Two coil springs meet at this part, which carries a steel disc of 9 mm bore and 6 mm length on a 5.96 mm sliding shaft. The datum is the rear end of a turning hub, 15.8 mm outside and 12.8 inside, against which the part rests; inside the hub a spring of 8.4 mm inner diameter pushes it back with 2.4 to 5.3 N, behind the disc a spring of 9.4 mm inner diameter pushes it forward with 5.9 to 11.4 N, and a seat on the shaft, coming from the front, must meet it 6 mm ahead of the datum and then carry it back 20 mm. It runs dry against the hub at up to 1,700 rpm, may reach 25 mm behind the datum at rest, and is needed 120 times a year.

Rubbing dry on a steel hub calls for a plastic that needs no grease, and acetal turns cleanly from bar. At rest the springs leave 5.9 − 2.4 = 3.5 N on a ring of about 45 mm² inside the edges' bevels, or 0.08 MPa. At 1,700 rpm this ring, 14.2 mm in mean diameter, rubs at 1.3 m/s, which makes 0.10 MPa·m/s, about the most that plain acetal bears in steady dry running. It will do here because the shaft's seat holds the bush off the hub while a screw is turned; long free running at full speed would wear it.

One turned piece does four jobs:

- A nose of 8 mm diameter and 6 mm length guides the front spring and ends where the shaft's seat must meet it.
- A flange of 15.8 mm, 1 mm thick, rests on the hub and takes the front spring.
- A 9.06 mm seat holds the disc by a 0.06 mm press fit.
- A tail of 8.9 mm guides the rear spring with 0.25 mm on each side. It ends 21 mm behind the datum, inside the 25 allowed.

The 6.1 mm bore clears the shaft by 0.14 mm, of which pressing on the disc takes about 0.06, so the bush slides freely.

CAD program (CadQuery, mm):

```python
"""Thrust bush. Its z runs rearward from the nose's front end, so the datum, the hub's rear end, is at z = 6. Stations are those of the whole head, where the datum is at 131."""

import cadquery as cq

LEAD_IN = 0.3
SLIDING = 0.1
SEAT_BUSH_D, SEAT_BUSH_L, SEAT_BUSH_FLANGE_T = 8, 10, 1
SOCKET_Y = -86
DISC_T = 2
REAR_DISC_Y = 132
REAR_HUB_L = 4
HUB_Y1 = 131
HUB_TAIL_D = 15.8
BIT_Y = -111
BIT_FLOAT = SOCKET_Y - BIT_Y
STOP_PIN_D = 2
STOP_PIN_Y = 89
REACH_SPRING_Y, BIT_SPRING_Y = STOP_PIN_Y + STOP_PIN_D / 2 + SEAT_BUSH_FLANGE_T, REAR_DISC_Y + REAR_HUB_L + DISC_T
THRUST_Y0 = REACH_SPRING_Y - SEAT_BUSH_FLANGE_T + SEAT_BUSH_L + BIT_FLOAT  # here the spring's seat picks it up
THRUST_Y1, THRUST_D, THRUST_GRIP, THRUST_BORE = 152, 9, 0.06, 6.1


def stepped(start, steps, inside=False, lead=LEAD_IN):
    """(diameter, z) along a turned face, z from the station start. A step is (diameter, end station), or (diameter, end station, diameter there) for a cone; corners that stand out get a lead-in."""
    way, points, y = -1 if inside else 1, [], start
    for k, (d, end, *cone) in enumerate(steps):
        last = cone[0] if cone else d
        before = k == 0 or way * (d - steps[k - 1][-1 if len(steps[k - 1]) > 2 else 0]) > 2.5 * lead
        after = k == len(steps) - 1 or way * (last - steps[k + 1][0]) > 2.5 * lead
        points += [(d - way * 2 * lead, y), (d, y + lead)] if before and not cone else [(d, y)]
        points += [(last, end - lead), (last - way * 2 * lead, end)] if after and not cone else [(last, end)]
        y = end
    return [(round(d, 3), round(y - start, 3)) for k, (d, y) in enumerate(points) if k == 0 or (d, y) != points[k - 1]]


THRUST_BUSH_OUT = stepped(THRUST_Y0, [(SEAT_BUSH_D, HUB_Y1), (HUB_TAIL_D, REAR_DISC_Y), (THRUST_D + THRUST_GRIP, BIT_SPRING_Y), (THRUST_D + THRUST_GRIP, BIT_SPRING_Y + 1, THRUST_D - SLIDING), (THRUST_D - SLIDING, THRUST_Y1)], lead=0.2)
THRUST_BUSH_IN = stepped(THRUST_Y0, [(THRUST_BORE, THRUST_Y1)], True, 0.2)


def half_section(outside, inside):
    """The corners (radius, z) of the section that a turned piece is revolved from."""
    return [(d / 2, z) for d, z in [*outside, *inside[::-1]]]


bush = (
    cq.Workplane("XZ")
    .polyline(half_section(THRUST_BUSH_OUT, THRUST_BUSH_IN))
    .close()
    .revolve(360, (0, 0, 0), (0, 1, 0))
)

result = bush
```
